Film tension in a pallet wrapper comes from a braked roller that stands upright on an 8 mm steel floor plate, and this part holds its lower ball bearing, a 6004 (20 x 42 x 12 mm). Heights are from the plate's upper face. The plate has a 46 mm hole on the roller's axis, and three M5 threads on a 29 mm radius. The roller's 20 mm stub comes down to -2 mm, and its shoulder is at 16 mm; 2 mm must stay free under that shoulder. The roller's rim, 84.9 mm across inside, turns round the part from 6 mm up, and its end disc turns at 22 mm. The bearing carries at most 140 N sideways. One is needed for each of 300 machines a year.

The bearing must sit true to the plate's hole, with its top at 14 mm to keep 2 mm free under the shoulder. A laser-cut hole in a welded frame is no bearing seat, so a turned ring carries the bearing and centres itself in the hole.

It is turned from free-cutting steel. Seat, pilot and the flange's underside are cut in one chucking, the last two with a grooving tool behind the flange before the ring is parted off, so the seat is true to the pilot and square to the plate. The pilot, 45.8 mm across and 4 mm long, drops into the 46 mm hole. The seat is 12 mm deep and 0.015 mm under size, a light press. A floor 2 mm above the plate, with a 36 mm bore, supports the outer ring alone.

At 76 mm across, the flange takes the screws' heads and clears the turning rim by 4.4 mm all round. The heads end at about 17 mm, below the disc.

The part in CadQuery (millimetres):

```python
"""Lower housing. It stands on its plate, centred by a pilot, and takes its bearing from above."""

import cadquery as cq

SEAT_T = 14
PILOT_T = 4
LOWER_SEAT = (76, 29, 46)
BALL_PRESS = 0.015
CLEAR = {3: 3.4, 4: 4.5, 5: 5.5, 6: 6.6, 8: 9, 10: 11, 12: 13.5}


def turned(*corners):
    """Revolves a half section, given as (diameter, z), about z."""
    section = cq.Workplane("XZ").polyline([(d / 2, z) for d, z in corners]).close()
    return section.revolve(360, (0, 0), (0, 1))


BEARINGS = {6000: (10, 15.1, 26, 8), 6001: (12, 17.1, 28, 8), 6004: (20, 27, 42, 12)}
size = LOWER_SEAT

d, screws, pilot = size[0], size[1], size[2] - 0.2
outside, floor = BEARINGS[6004][2] - BALL_PRESS, SEAT_T - BEARINGS[6004][3]
seat = turned((36, -PILOT_T), (pilot - 1, -PILOT_T), (pilot, 0.5 - PILOT_T), (pilot, 0), (d - 1, 0), (d, 0.5), (d, SEAT_T - 0.5), (d - 1, SEAT_T), (outside + 1, SEAT_T),
              (outside, SEAT_T - 0.5), (outside, floor), (36, floor))
holes = cq.Workplane("XY").polarArray(screws, 0, 360, 3).circle(CLEAR[5] / 2).extrude(SEAT_T)

result = seat.cut(holes)
```
